Carries both bearings of a small fan's shaft and the motor's stator.

- Datum: the fan's outlet face, z towards the inlet.
- Bearings: two 693, 3 x 8 x 4 mm, at z 3 to 7 and z 20.5 to 24.5. A spring of about 6 N draws their inner rings, 4.6 mm across, towards each other.
- Stator: bore 10.1 mm, from z 15.5 to 24.5, bonded on.
- Plastic frame: surrounds the tube from z 3 to 9 and must hold it lengthways.
- Driver board with a 12 mm hole at z 10. The rotor's bush begins at z 29.
- 16,000 rpm, day and night.
- 60,000 a year.

At 16,000 rpm the two bearing seats must be in line, so I turn the tube from C360 brass and cut both seats and the stator's seat in one chucking, the far bearing's with a back-boring tool.

The preload draws the inner rings together, so the outer rings need a stop between them. The bore narrows from 8 to 6.8 mm from z 7 to 20.5, which makes a 0.6 mm shoulder for each outer ring and stays clear of the inner rings.

Outside, the tube is 11 mm across up to z 15.5 and 10 mm above. The step sets the stator's height, and the 0.1 mm difference in diameter is room for adhesive. The wall round the upper bearing is 1 mm. The tube ends at z 25, just past that bearing and 4 mm short of the bush.

A groove 0.9 mm wide and 0.4 mm deep at z 7.2 fills with the frame's plastic and locks the tube. Both ends are chamfered by 0.2 mm.

CAD program (CadQuery, mm):

```python
"""Bearing tube."""

import cadquery as cq

BREAK = 0.2
BEARING_OD = 8
BEARING_W = 4
BEARING_Z = (3, 20.5)
TUBE_Z, TUBE_FOOT, TUBE_D, TUBE_BORE, LOCK_Z, LOCK_W, LOCK_H = (3, 25), 11, 10, 6.8, 7.2, 0.9, 0.4  # the foot is knurled
STACK_Z = 15.5


def ring(outer, inner, low, high):
    return (
        cq.Workplane("XY", origin=(0, 0, low))
        .circle(outer / 2)
        .circle(inner / 2)
        .extrude(high - low)
    )


low, high = TUBE_Z
tube = (
    ring(TUBE_FOOT, BEARING_OD, low, STACK_Z)
    .union(ring(TUBE_D, BEARING_OD, STACK_Z, high))
    .faces("<Z or >Z")
    .edges()
    .chamfer(BREAK)
    .union(ring(BEARING_OD, TUBE_BORE, BEARING_Z[0] + BEARING_W, BEARING_Z[1]))  # shoulders for the outer rings
    .cut(ring(TUBE_FOOT, TUBE_FOOT - 2 * LOCK_H, LOCK_Z, LOCK_Z + LOCK_W))  # locks it in the frame
)

result = tube
```
